- Closes one side of a wheel's hub motor and carries the wheel on its fixed axle.
- Datum: middle of the tyre, z outward.
- Rim: end face at z 14.5, 88 mm bore, 101 mm outside, six M3 threads on a 94 mm circle.
- Tyre: 108 mm seat beside the rim, z 14.5 to 20.
- Bearing: 15 x 32 x 9, sealed, at z 18.5 to 27.5. Its outer ring turns with the wheel, and it may get warm.
- Inside, fixed parts reach z 16 and radius 41.6. Outside, the leg begins at z 32; on the wheel's outer side its 24 mm bearing stands out to z 30.5.
- Load on the bearing: 205 N radial and 69 N axial, knocks included.
- Light, as it hangs at the end of a leg.
- 240 a year.

The bearing must run true to the rim, so I turn its seat and the 87.9 mm pilot in one chucking, from 6061-T6 bar.

The outer ring turns under the load and would creep in a loose seat. The seat is 0.018 mm tight, so that it still grips when the aluminium has grown warm. A lip with a 24 mm opening stops the bearing from moving outward.

Fixed parts reach z 16, so the inside is recessed to z 17. The bearing then has to lie further out, in a boss 72 mm across that ends at z 29.5, 2.5 mm short of the leg and 1 mm short of the leg's bearing.

A solid boss would be heavy. Six pockets from inside leave a 3.5 mm wall round the bearing, 2.5 mm at the face and 3 mm ribs between. The 5 mm flange fills the tyre's seat at 108 mm. Its six screw heads are sunk 2.6 mm. Black anodising finishes it, with the bearing's seat masked: a film of 0.01 mm would make the seat about 0.01 mm tighter.

CAD program (FreeCAD, mm):

```python
"""Hub cover."""

import math
import FreeCAD as App
import Part
from FreeCAD import Vector

M3_CLEAR = 3.4
LEAD_IN = 0.4
HUB_D, HUB_FLANGE_T, HUB_BOSS_D, HUB_BOSS_Z, HUB_PCD = 108, 5, 72, 29.5, 94
HUB_HEAD_D, HUB_HEAD_DEPTH, HUB_EDGE = 6.5, 2.6, 0.8
RIM_BORE = 88
RIM_HALF = 14.5
HUB_PILOT_H, HUB_PILOT_PLAY, HUB_RECESS_D, HUB_RECESS_Z, HUB_LIP_D = 2, 0.1, 84, 17, 24
HUB_POCKET_R, HUB_POCKET_Z, HUB_RIB_T, HUB_POCKET_CORNER = (19.5, 33.5), 27, 3, 3.4
HUB_BEARING = (15, 20.4, 32, 9)
HUB_BEARING_Z = 18.5
HUB_SEAT_FIT = 0.018


def polar(r, angle):
    return r * math.cos(math.radians(angle)), r * math.sin(math.radians(angle))


def circle_of(r, count, start=0):
    return [polar(r, start + 360 * i / count) for i in range(count)]


HUB_SCREWS = circle_of(HUB_PCD / 2, 6)


def half_section(points):
    """A closed outline of (radius, z), to revolve about Z."""
    outline = [Vector(r, 0, z) for r, z in points]
    return Part.Face(Part.makePolygon(outline + outline[:1]))


def pockets_between_ribs(radii, count, rib, corner, z, height):
    """A ring of pockets, with a rib on +X and at every pitch."""
    base = Vector(0, 0, z)
    ring = Part.makeCylinder(radii[1], height, base).cut(Part.makeCylinder(radii[0], height, base))
    bar = Part.makeBox(radii[1], rib, height, Vector(radii[1] / 2, -rib / 2, z))
    ribs = [bar.rotated(Vector(0, 0, 0), Vector(0, 0, 1), 360 * i / count) for i in range(count)]
    pockets = []
    for pocket in ring.cut(ribs).Solids:
        upright = [e for e in pocket.Edges if e.BoundBox.ZLength > height / 2]
        pockets.append(pocket.makeFillet(corner, upright))
    return pockets


HUB_FACE_Z, HUB_PILOT_D = RIM_HALF + HUB_FLANGE_T, RIM_BORE - HUB_PILOT_PLAY


def hub_cover_section():
    seat, seat_end, foot = (HUB_BEARING[2] - HUB_SEAT_FIT) / 2, HUB_BEARING_Z + HUB_BEARING[3], RIM_HALF - HUB_PILOT_H
    return [(HUB_LIP_D / 2, HUB_BOSS_Z), (HUB_BOSS_D / 2 - HUB_EDGE, HUB_BOSS_Z), (HUB_BOSS_D / 2, HUB_BOSS_Z - HUB_EDGE),
            (HUB_BOSS_D / 2, HUB_FACE_Z), (HUB_D / 2 - HUB_EDGE, HUB_FACE_Z), (HUB_D / 2, HUB_FACE_Z - HUB_EDGE), (HUB_D / 2, RIM_HALF),
            (HUB_PILOT_D / 2, RIM_HALF), (HUB_PILOT_D / 2, foot + LEAD_IN), (HUB_PILOT_D / 2 - LEAD_IN, foot), (HUB_RECESS_D / 2, foot),
            (HUB_RECESS_D / 2, HUB_RECESS_Z), (seat + LEAD_IN, HUB_RECESS_Z), (seat, HUB_RECESS_Z + LEAD_IN), (seat, seat_end),
            (HUB_LIP_D / 2, seat_end)]


cover = half_section(hub_cover_section()).revolve(Vector(0, 0, 0), Vector(0, 0, 1), 360)
cover = cover.cut(pockets_between_ribs(HUB_POCKET_R, 6, HUB_RIB_T, HUB_POCKET_CORNER, HUB_RECESS_Z, HUB_POCKET_Z - HUB_RECESS_Z))
for x, y in HUB_SCREWS:
    cover = cover.cut(Part.makeCylinder(M3_CLEAR / 2, HUB_FLANGE_T, Vector(x, y, RIM_HALF)))
    cover = cover.cut(Part.makeCylinder(HUB_HEAD_D / 2, HUB_HEAD_DEPTH, Vector(x, y, HUB_FACE_Z - HUB_HEAD_DEPTH)))

result = cover
Part.show(result)
```
